Cables rise through the middle of a robot's turning axis, past greased gears. This part keeps gears and grease away from them. It stands still while the robot turns round it.

Heights count upward from the reducer carrier's lower face:
- The carrier has a 57 mm bore from 0 to 43, and four M4 threads on a 68 mm circle in that face. Grease must not leak down through the bore.
- From 45 upward a gear with a 58 mm bore spins round the part at about 900 rpm.
- A lip seal, 55 × 72 × 8, sits at 103 to 111 in the turret and turns at up to 28 rpm.
- A plastic cable liner, 47.8 mm outside, hangs inside on a collar, 54 mm across and 1.5 thick, that rests on the top edge. A rubber sheet lies at 116.
- Below the face, a hole of 90 mm is free.
- No load beyond the cables' rubbing. 0 to 45 °C.
- 1,500 a year.

The seal fixes the outside at 55 mm and the liner fixes the bore at 48, so the wall is 3.5 mm. That leaves 1.5 mm to the spinning gear. C45 steel suits, because the seal's track can be hardened and ground; a soft track would wear under the lip. The part is turned from thick tube, 118 mm long.

A 4 mm flange, 78 mm across, bolts to the carrier from below. Above it a 9 mm pilot, 0.04 mm smaller than the carrier's bore, centres the tube, so the seal runs true.

The pilot has a groove 3 mm wide for an O-ring of 2 mm cord, squeezed to 1.55, which keeps grease from leaking down past the flange. The wall under the groove is still 2.95 mm.

The top ends at 114, 3 mm above the seal, and leaves 0.5 mm between the liner's collar and the rubber. Its edges are chamfered so that the seal and the liner go on undamaged. A lip for a 55 mm shaft needs an end of about 51 mm and a slope of 30° or less, or it may fold or be cut; 1 mm at 45° would narrow the end only to 53 mm. So the outer chamfer is 2 mm deep and 3.5 mm long, which is just under 30°. It starts at 110.5, and the lip runs lower, at about 105, on the full 55 mm. The inner chamfer is only 0.5 mm, so that a flat rim 1 mm wide still bears the liner's collar.

The model, in FreeCAD:

```python
"""Cable tube, upright; the carrier's lower face, from which the brief counts heights, is at z = 120."""

import math
import FreeCAD as App
import Part
from FreeCAD import Vector


def polar(r, angle):
    return r * math.cos(math.radians(angle)), r * math.sin(math.radians(angle))


def bolt_circle(d, count, start=0.0):
    return [polar(d / 2, start + 360 * k / count) for k in range(count)]


def rect(u0, u1, v0, v1):
    return [(u0, v0), (u1, v0), (u1, v1), (u0, v1)]


LEAD_IN = 0.5
PLAY = 0.04
RING_GAP = {2: 1.55}  # an O-ring's cord, and what it is squeezed to
RV_50C_BORE = 57
TUBE_PILOT, TUBE_TRACK = (RV_50C_BORE - PLAY) / 2, 27.5
CABLE_TUBE = [
    (24, 116, 1.5),
    (39, 116),
    (39, 120),
    (TUBE_PILOT, 120, 0),
    (TUBE_PILOT, 129, 0.3),
    (TUBE_TRACK, 129, 0),
    (TUBE_TRACK, 230.5, 0),
    (TUBE_TRACK - 2, 234, 0),
    (24, 234, 0.5),
]  # the long chamfer at the top leads the seal's lip on
TUBE_GROOVE = (RV_50C_BORE / 2 - RING_GAP[2], 124, 127)  # radius and ends
TUBE_SCREWS = bolt_circle(68, 4, 45)
SCREW_HOLE = 4.5


def spun(corners):
    """Corners (radius, level) revolved about the Z axis."""
    points = [Vector(r, 0, z) for r, z in corners]
    face = Part.Face(Part.makePolygon(points + points[:1]))
    return face.revolve(Vector(0, 0, 0), Vector(0, 0, 1), 360)


def chamfered(profile):
    """The points of a turned profile (radius, z, chamfer); the chamfer is the usual lead-in if left out."""
    points, out = [Vector(c[0], c[1], 0) for c in profile], []
    for k, p in enumerate(points):
        size = profile[k][2] if len(profile[k]) > 2 else LEAD_IN
        if size:
            for q in (points[k - 1], points[(k + 1) % len(points)]):
                out.append(p + (q - p).normalize() * size)
        else:
            out.append(p)
    return [(p.x, p.y) for p in out]


tube = spun(chamfered(CABLE_TUBE))

# screw holes, through the flange
holes = [Part.makeCylinder(SCREW_HOLE / 2, 6, Vector(x, y, 115)) for x, y in TUBE_SCREWS]
tube = tube.cut(holes)

# O-ring groove
groove = spun(rect(TUBE_GROOVE[0], max(c[0] for c in CABLE_TUBE) + 1, *TUBE_GROOVE[1:]))
result = tube.cut(groove)
Part.show(result)
```
